Both ends of a porous ceramic tube in a battery's gas plug need closing, so that gas enters through the tube's wall; one design should serve both. The tube is 62 mm long, 16 mm outside and 11 mm inside. In it stands a carbon tube 54 mm long, 10.5 mm outside and 5.5 mm inside, which must be held centrally along the length with no way round its ends. A catalyst rod 5 mm in diameter hangs from one end, its upper face level with the tube's end, and gets hot. At the other end two plastic jaws hold the cartridge: they close to 16.3 mm across, 4.25 mm above the seat under the closure. Acid mist is present. The need is 96,000 a year.

Heat and acid mist point to alumina, the same family as the tube, joined with ceramic cement. It must be a dense grade: a porous one like the tube's would let gas through the disc into the carbon tube's bore, and so to the catalyst without crossing the carbon. The shape has no undercut, so it can be dry pressed and fired.

A disc 17.2 mm across and 4 mm thick covers the tube's end. It overhangs the 16 mm tube by 0.6 mm all round, and that edge is what the jaws hook over. The 4 mm thickness leaves them 0.25 mm of play.

A spigot 10.6 mm across enters the 11 mm bore with 0.2 mm a side for cement. It is 4 mm long, so two of them leave 62 − 8 = 54 mm, exactly the carbon tube's length. Cement on its end face shuts the way round the carbon.

A blind pocket, 5.4 mm wide and 4 mm deep, holds the rod. At the other end it stays empty, and one press tool makes both.

CAD program (build123d, mm):

```python
"""Stopper."""

from build123d import *

CORE_BORE, STOPPER_D, STOPPER_T, STOPPER_L, CATALYST_D = 11, 17.2, 4, 4, 5
ON_FLOOR = (Align.CENTER, Align.CENTER, Align.MIN)
HANGING = (Align.CENTER, Align.CENTER, Align.MAX)

with BuildPart() as stopper:
    Cylinder(STOPPER_D / 2, STOPPER_T, align=HANGING)
    Cylinder(CORE_BORE / 2 - 0.2, STOPPER_L, align=ON_FLOOR)
    Cylinder(CATALYST_D / 2 + 0.2, STOPPER_L, align=ON_FLOOR, mode=Mode.SUBTRACT)

result = stopper.part
```
